- Two of these hold a receptacle's nylon front against its casing; each takes a long screw from behind.
- Datum: the seat for the nut in the nylon, facing forward.
- In front of the seat: a round recess 7.15 mm across at the bottom and 4.3 mm deep, visible to the user.
- Behind it: a hole of 5.67 mm, narrowing to 5.4 mm at 12.2 mm.
- Screw: #6-32, tip 5.45 mm behind the seat, driven to 0.3 N m (about 430 N). No tool can hold the nut meanwhile.
- The cord's pull brings 90 N to each.
- No opening to the front.
- Dry rooms; 100,000 a year.

Since nothing can hold the nut, it has to grip the nylon itself. A neck 5.7 mm across and 3 mm long is knurled, with crests 0.15 mm proud, and pressed into the hole. Behind it the body slims to 5.3 mm and slides in freely.

The head is 7 mm wide and 1.2 mm thick, so it lies below the face. Its ring on the nylon is π/4 × (7² − 5.7²) = 13 mm², and 430 N makes 33 MPa. That is high enough to creep, which is why the torque must stay low.

The nut is 12 mm long behind the seat. The screw engages 6.55 mm of it, nearly two diameters, and the thread runs 1.75 mm past the screw's tip. The drilling stops 2 mm short of the seat, so the front stays closed.

It is steel C10C: cold headed, knurled, drilled, tapped and zinc plated.

The model, in FreeCAD:

```python
"""Sleeve nut. A blind nut with a plain head."""

import FreeCAD as App
import Part
from FreeCAD import Vector

NUT_HEAD_D, NUT_HEAD_H = 7, 1.2
NUT_NECK_D = 5.7
NUT_NECK_L = 3
NUT_D = 5.3
NUT_L = 12
NUT_TAP_DRILL, NUT_DRILLED, NUT_TAPPED = 2.7, 10, 8.3
BODY_THREAD = 3.5

head = Part.makeCylinder(NUT_HEAD_D / 2, NUT_HEAD_H)
head = head.makeFillet(NUT_HEAD_H / 2, [e for e in head.Edges if e.BoundBox.ZMin > NUT_HEAD_H / 2])
neck = Part.makeCylinder(NUT_NECK_D / 2, NUT_NECK_L, Vector(0, 0, -NUT_NECK_L))  # knurled; its crests stand 0.15 proud and bite into the nylon
body = Part.makeCylinder(NUT_D / 2, NUT_L, Vector(0, 0, -NUT_L))

end = Vector(0, 0, -NUT_L)
thread = Part.makeCylinder(BODY_THREAD / 2, NUT_TAPPED, end)
drill = Part.makeCylinder(NUT_TAP_DRILL / 2, NUT_DRILLED, end)

result = head.fuse(neck).fuse(body).cut(thread).cut(drill).removeSplitter()
Part.show(result)
```
